This shelf carries the fog basin and pump of a disinfection robot, above its tank. Hands reach the tank from the −x side, under the shelf.

Datum: the shelf's middle; x sideways, y back.
- Two legs below, with M4 nuts at (±45, ±120).
- Basin: 160 mm across, centred at (0, 14), four M4 screws from below on a 124 mm circle at 45°.
- Fittings under the basin pass through as it is set down: a valve at (−25, −46), reaching 17 mm from its axis; a hose coupling at (−20, 60), reaching 11; a float switch's lead at (55, 14).
- Pump: 40 mm across at (−86, 94), a 16 mm inlet below, M4 screws 30 mm before and behind.
- A cable grommet for an 18 mm hole at (−95, 39).
- Load: 50 N down, and 60 N forward, 200 mm above the shelf.
- Peroxide drips on it.
- 20 a year.

Drips of peroxide rule out painted steel with its many cut edges. The shelf is 2 mm stainless sheet, laser-cut, bent and left bare.

The forward push matters more than the weight: 60 N at 200 mm makes 12 N m. A flat sheet 224 mm wide would tilt by 12,000 × 240 ÷ (12 × 193,000 × 149) = 0.008 rad, which moves the point of the push by 1.7 mm. Two bent lips make the section more than twenty times as stiff before holes.

The lip on the −x side stands up, so it keeps clear of hands, funnel and tank. The other one points down.

The openings follow the fittings. A 36 mm hole passes the valve with its coil, and a 26 mm hole the coupling, so the basin can be built up on the bench and set down complete. The pump's inlet and the float switch have 17 mm holes.

CAD program (CadQuery, mm):

```python
"""Shelf. The lip on the -x side stands up, out of the way of hand, funnel and tank.

The solid's origin is the shelf's middle, at its underside. STAND_Y, WET_Y and SHELF_WAY count from the robot's middle,
6 further forward; FLOAT, DRAIN, OVERFLOW and PUMP count from the basin's middle.
"""

import math
import cadquery as cq

SHEET, BEND_R = 2, 2
CLEAR = {2: 2.4, 3: 3.4, 4: 4.5, 5: 5.5}
GROMMET_HOLE = 18
SHELF_W = 224
SHELF_LIP = 16
STAND_Y = 6
STAND_HALF = 130
TOP_SCREW = 10
LEG_SCREW_X = 45
SHELF_WAY = (-95, 45)
WET_Y = 20
BASIN_PCD = 124
GASKET_D = 16
FLOAT = (55, 0)
DRAIN = (-25, -60)
OVERFLOW = (-20, 46)
PUMP = (-86, 80)
COUPLING_WAY = 26
PUMP_SCREW = 30


def circle_of(diameter, count, start=0):
    """Points spaced evenly on a pitch circle."""
    turns = [math.radians(start + 360 * k / count) for k in range(count)]
    return [(diameter / 2 * math.cos(t), diameter / 2 * math.sin(t)) for t in turns]


def corners_of(width, depth, x=0, y=0):
    return [(x + i * width / 2, y + j * depth / 2) for j in (-1, 1) for i in (-1, 1)]


SHELF_SCREWS = corners_of(2 * LEG_SCREW_X, 2 * (STAND_HALF - TOP_SCREW), 0, STAND_Y)
PUMP_SCREWS = [(PUMP[0], PUMP[1] + s * PUMP_SCREW) for s in (-1, 1)]


def bends(*corners):
    """Selects the bend edges through these (x, z) corners of the section."""
    first, second = [cq.selectors.NearestToPointSelector((x, 0, z)) for x, z in corners]
    return first + second


OUTER = SHELF_W / 2
INNER = OUTER - SHEET

shelf = (
    cq.Workplane("XZ")
    .polyline([
        (-OUTER, SHELF_LIP), (-OUTER, 0), (INNER, 0), (INNER, SHEET - SHELF_LIP),
        (OUTER, SHEET - SHELF_LIP), (OUTER, SHEET), (-INNER, SHEET), (-INNER, SHELF_LIP),
    ])
    .close()
    .extrude(STAND_HALF + SHEET, both=True)
    .edges(bends((-OUTER, 0), (OUTER, SHEET)))
    .fillet(BEND_R + SHEET)
    .edges(bends((-INNER, SHEET), (INNER, 0)))
    .fillet(BEND_R)
)

for places, d in ((SHELF_SCREWS, CLEAR[4]), ([SHELF_WAY], GROMMET_HOLE)):
    holes = cq.Workplane("XY", origin=(0, -STAND_Y, 0)).pushPoints(places).circle(d / 2).extrude(SHEET)
    shelf = shelf.cut(holes)

for places, d in (([DRAIN], 36), ([OVERFLOW], COUPLING_WAY), ([FLOAT, PUMP], GASKET_D + 1), (PUMP_SCREWS + circle_of(BASIN_PCD, 4, 45), CLEAR[4])):
    holes = cq.Workplane("XY", origin=(0, WET_Y - STAND_Y, 0)).pushPoints(places).circle(d / 2).extrude(SHEET)
    shelf = shelf.cut(holes)

result = shelf
```
